The axle joins the last gear of a robot vacuum's drive to its wheel. Wet floors and hair reach its outer end. The make is 100,000 a year.

Positions in mm from the inboard end of the inner bush:
- bushes with a 5.02 bore at 0 to 4 and 17.5 to 21.5;
- output gear at 4.2 to 9.4, with a hexagonal bore 5.95 across flats; the housing's rim, with a 5.5 bore, faces it at 9.55;
- wheel hub with a square hole from 22.3 to 32.1, 3.73 wide narrowing to 3.55; beyond it a 1.8 web, clamped by an M2 x 6 screw;
- middle of the tyre at 30.35.

The wheel carries 11 N and passes up to 0.4 N·m. The axle must not drift endways by more than 0.5.

Torque enters through a hexagon and leaves through a square, so both are formed on a round bar. Cold heading does this without machining, and 304 stainless resists wet floors. Only the M2 hole is drilled and tapped afterwards.

The journals are 4.96 mm across. The hexagon is 6 mm across flats and 5.2 mm long, a press fit in the gear. It stands between the inner bush and the housing's rim with 0.35 mm in all, which limits end play.

The square is 3.5 mm and 10 mm long. At its solid root the wheel load bends it by 11 × 8.25 = 91 N·mm, or 18 MPa when the square stands on its corner. The peak torque gives 400 / (0.208 × 3.5³) = 45 MPa of shear. Both are low for this steel. The thread is 5 mm deep; the screw uses 4.2 mm of it.

The model, in CadQuery:

```python
"""Axle, along z with its wheel end up. The inboard end of the inner bush lies at z = -1.5, so the brief's positions are z + 1.5."""

import math

import cadquery as cq

CASE_WIDE = 20
OUTPUT_Z = 2.7
AXLE_D = 5
AXLE_HEX = 6
AXLE_SQUARE = 3.5
WHEEL_Z = 21.1


def level(z):
    return cq.Workplane("XY", origin=(0, 0, z))


def turned(*points):
    """A solid of revolution about z, from its section's corners (radius, height)."""
    return cq.Workplane("XZ").polyline(points).close().revolve(360, (0, 0, 0), (0, 1, 0))


OUTPUT_FACE = 5.2
AXLE_START, AXLE_SHOULDER, AXLE_END = -1.5, CASE_WIDE + 0.6, WHEEL_Z + 9.5
AXLE_TAP = 5
AXLE_DRILL = (1.6, 6)

axle = turned((0, AXLE_START), (AXLE_D / 2 - 0.4, AXLE_START), (AXLE_D / 2 - 0.02, AXLE_START + 0.4), (AXLE_D / 2 - 0.02, AXLE_SHOULDER), (0, AXLE_SHOULDER))
axle = axle.union(level(OUTPUT_Z).polygon(6, AXLE_HEX / math.cos(math.pi / 6)).extrude(OUTPUT_FACE))
axle = axle.union(level(AXLE_SHOULDER).rect(AXLE_SQUARE, AXLE_SQUARE).extrude(AXLE_END - AXLE_SHOULDER))
drill_r, floor = AXLE_DRILL[0] / 2, AXLE_END - AXLE_DRILL[1]
axle = axle.cut(turned((0, floor - 0.6 * drill_r), (drill_r, floor), (drill_r, AXLE_END), (0, AXLE_END)))
axle = axle.cut(level(AXLE_END).circle(2 / 2).extrude(-AXLE_TAP))

result = axle
```
